Front half of a sonar housing, 100 a year, for 30 bar of salt water. Measure forward from the joint, up from the underside.

The rear half is 156 × 62 mm outside. Its bore is 132 × 28 mm, R11, centred 22 up, and 0.8 mm wider a side over the last 9 mm. M3 lock screws enter each side at −5.5, 22 up. A 1 mm band covers the joint to +4. The electronics bracket screws to a face at −22: two M3, ±55.5 mm across, 22 up.

The receive array, 16 up, has a 132 × 11 × 2 mm backing under a rubber boot 138 × 12 mm and 8.5 mm deep; flat tails leave its middle. The transmit array, 45 up, has a 62 × 12 × 2 mm backing under a boot 22 mm high. The boot reaches 23 mm ahead of its 88 × 23 × 1.5 mm flange. Three 1.2 mm wires serve it. We leak-test every closed housing.

Fitted seats and ring grooves at 30 bar call for milling from solid 6061-T6, then hard anodising.

A spigot 22 mm long enters the bore with 0.05 mm of play a side. Two grooves take 1.5 mm cord at 20 per cent squeeze. Ahead of the joint, 12 mm of metal lie below the 100 × 18 mm wire pocket under the band, and 13 mm beyond it: at most 3 × 100² / (2 × 12²) = 104 MPa. The spigot's walls, only 3.8 mm under the grooves, prop the rear half, so they need a pressure test.

Only the receive seat's long sides fit the backing closely and aim it. The slot for the tails is 6.4 mm high, so water presses the backing onto 2.3 mm of metal above and below.

The upper face steps back to +27 for the transmit array. A 4 mm visor above and the shelf below shield its boot, each 2 mm clear. A 5 mm hole drilled up from the underside brings the wires to it, and its M6 mouth is the leak-test port.

CAD program (CadQuery, mm):

```python
"""Sonar front housing. x runs forward from the back of the rear half, so the joint is at x = 92; z runs up from the underside."""

import cadquery as cq

SIDES = (-1, 1)  # starboard, port
SONAR_LENGTH = 148
SONAR_WIDTH = 156
SONAR_HEIGHT = 62
SONAR_SHELF_H = 32
SONAR_SHELF_R = 9
SONAR_JOINT = 92
SONAR_BROW = 119
SONAR_CORNER = 12
SONAR_CROWN_R = 16
SONAR_NOSE_R = 5
SONAR_CHAMFER = 1.5
BAND_TO = 96
BAND_T = 1
CAVITY_W = 132
CAVITY_H = 28
CAVITY_R = 11
CAVITY_Z = 22
SPIGOT_END = 70
SPIGOT_PLAY = 0.05
GROOVES = (74.5, 79.5)
GROOVE_W = 2
GROOVE_DEPTH = 1.15
RELIEF = 0.8
RELIEF_X = 83
SONAR_POCKET_W, SONAR_POCKET_H, SONAR_POCKET_END = 100, 18, 114
LOCK_X, LOCK_DEPTH, RISER_X, RISER_D, RISER_THREAD = 86.5, 7, 110, 5, 9
RX_W, RX_H, RX_Z = 138, 12, 16
RX_DEPTH, ARRAY_LEAD_HOLE, FLEX_SLOT, FLEX_SLOT_END = 9, 5, (18, 6.4), SONAR_POCKET_END - 0.5
VISOR_CHORD, VISOR_T, VISOR_COVE, TX_RISE, TX_H, TX_Z = 112, 4, 7, 25, 23, 45
TX_FLANGE_W, TX_FLANGE_T = 88, 1.5  # the transmit window's flange, let into the brow
RX_FOOT = (132, 11)
TX_FOOT = (62, 12)
FOOT_DEPTH = 2
SEAT_R = 3.4
RX_END_ROOM = 0.3  # the receive seat's long sides aim the array, and its ends hold only epoxy
TAB_Y = 55.5
TAB_DEPTH = 8


def oblong(z, width, height, radius):
    return cq.Sketch().push([(0, z)]).rect(width, height).reset().vertices().fillet(radius)


def across(x, sketch, length):
    """A sketch in (y, z), stood across the x axis and extruded along it."""
    return cq.Workplane("YZ", origin=(x, 0, 0)).placeSketch(sketch).extrude(length)


def holes(points, d):
    return cq.Sketch().push(points).circle(d / 2).reset()


def sonar_outline(height, crown, inset=0):
    return (
        cq.Sketch()
        .push([(0, height / 2)])
        .rect(SONAR_WIDTH - 2 * inset, height - 2 * inset)
        .reset()
        .vertices("<Y")
        .fillet(SONAR_CORNER - inset)
        .reset()
        .vertices(">Y")
        .fillet(crown - inset)
        .reset()
    )


def flex_slot():
    return oblong(RX_Z, *FLEX_SLOT, FLEX_SLOT[1] / 2 - 0.1)


def cavity_outline(inset=0):
    return oblong(CAVITY_Z, CAVITY_W - 2 * inset, CAVITY_H - 2 * inset, CAVITY_R - inset)


def pocket_outline():
    return oblong(CAVITY_Z, SONAR_POCKET_W, SONAR_POCKET_H, 7)


def receive_outline():
    return oblong(RX_Z, RX_W, RX_H, 4)


def receive_seat():
    length, height = RX_FOOT
    return oblong(RX_Z, length + 2 * RX_END_ROOM, height, SEAT_R)


def transmit_outline():
    return oblong(TX_Z, TX_FLANGE_W, TX_H, SEAT_R)


def transmit_foot():
    return oblong(TX_Z, *TX_FOOT, SEAT_R)


def visor_plan():
    """The brow from above, drawn past the housing's sides, and the visor that blends out of it."""
    side = SONAR_WIDTH / 2 + 5
    return (
        cq.Workplane("XY")
        .moveTo(BAND_TO, -side)
        .lineTo(SONAR_BROW, -side)
        .lineTo(SONAR_BROW, -VISOR_CHORD / 2)
        .threePointArc((SONAR_BROW + TX_RISE, 0), (SONAR_BROW, VISOR_CHORD / 2))
        .lineTo(SONAR_BROW, side)
        .lineTo(BAND_TO, side)
        .close()
    )


brow = (
    visor_plan()
    .extrude(SONAR_HEIGHT)
    .edges("|Z")
    .filter(lambda e: abs(abs(e.Center().y) - VISOR_CHORD / 2) < 0.1)
    .fillet(VISOR_COVE)
)
brow = (
    brow.edges(">Z")
    .filter(lambda e: e.Center().x > SONAR_BROW - 0.1)
    .chamfer(SONAR_CHAMFER)
    .intersect(across(BAND_TO, sonar_outline(SONAR_HEIGHT, SONAR_CROWN_R), SONAR_LENGTH))
    .cut(
        cq.Workplane("XY", origin=(SONAR_BROW, 0, -VISOR_T))
        .box(SONAR_LENGTH, SONAR_WIDTH, SONAR_HEIGHT, centered=(False, True, False))
    )
)

housing = across(SPIGOT_END, cavity_outline(SPIGOT_PLAY), SONAR_JOINT - SPIGOT_END).faces("<X").edges().chamfer(0.8)
for x in GROOVES:
    start = x - GROOVE_W / 2
    core = across(start, cavity_outline(SPIGOT_PLAY + GROOVE_DEPTH), GROOVE_W)
    housing = housing.cut(across(start, cavity_outline(-1), GROOVE_W).cut(core))

housing = (
    housing
    .union(across(SONAR_JOINT, cavity_outline(2 * SPIGOT_PLAY - RELIEF), RELIEF_X + 0.5 - SONAR_JOINT))  # land for the lock screws
    .union(across(SONAR_JOINT, sonar_outline(SONAR_HEIGHT, SONAR_CROWN_R, BAND_T), BAND_TO - SONAR_JOINT))
    .union(brow)
    .union(across(SONAR_BROW, sonar_outline(SONAR_SHELF_H, SONAR_SHELF_R), SONAR_LENGTH - SONAR_BROW))
    .faces(">X")
    .edges()
    .fillet(SONAR_NOSE_R)
    .cut(across(SPIGOT_END, pocket_outline(), SONAR_POCKET_END - SPIGOT_END))
    .cut(across(SONAR_LENGTH, receive_outline(), -RX_DEPTH))
    .cut(across(SONAR_LENGTH - RX_DEPTH, receive_seat(), -FOOT_DEPTH))
    .cut(across(SONAR_BROW, transmit_outline(), -TX_FLANGE_T))
    .cut(across(SONAR_BROW - TX_FLANGE_T, transmit_foot(), -FOOT_DEPTH))
    .cut(across(FLEX_SLOT_END, flex_slot(), SONAR_LENGTH))
    .cut(across(RISER_X - 5, holes([(0, TX_Z)], ARRAY_LEAD_HOLE), SONAR_LENGTH))
)

# way up to the transmit array, and M6 leak-test port
riser = cq.Workplane("XY", origin=(RISER_X, 0, 0))
housing = housing.cut(riser.circle(RISER_D / 2).extrude(TX_Z + 5))
housing = housing.cut(riser.circle(3).extrude(RISER_THREAD))

for side in SIDES:
    lock = cq.Workplane("XZ", origin=(LOCK_X, (CAVITY_W / 2 - SPIGOT_PLAY) * side, CAVITY_Z))
    housing = housing.cut(lock.circle(1.5).extrude(LOCK_DEPTH, both=True))  # M3, out through the land
    housing = housing.cut(lock.circle(1.25).extrude((LOCK_DEPTH + 1.5) * side))

tabs = [(TAB_Y * side, CAVITY_Z) for side in SIDES]
housing = housing.cut(across(SPIGOT_END, holes(tabs, 3), TAB_DEPTH))  # M3
housing = housing.cut(across(SPIGOT_END, holes(tabs, 2.5), TAB_DEPTH + 1.5))

result = housing
```
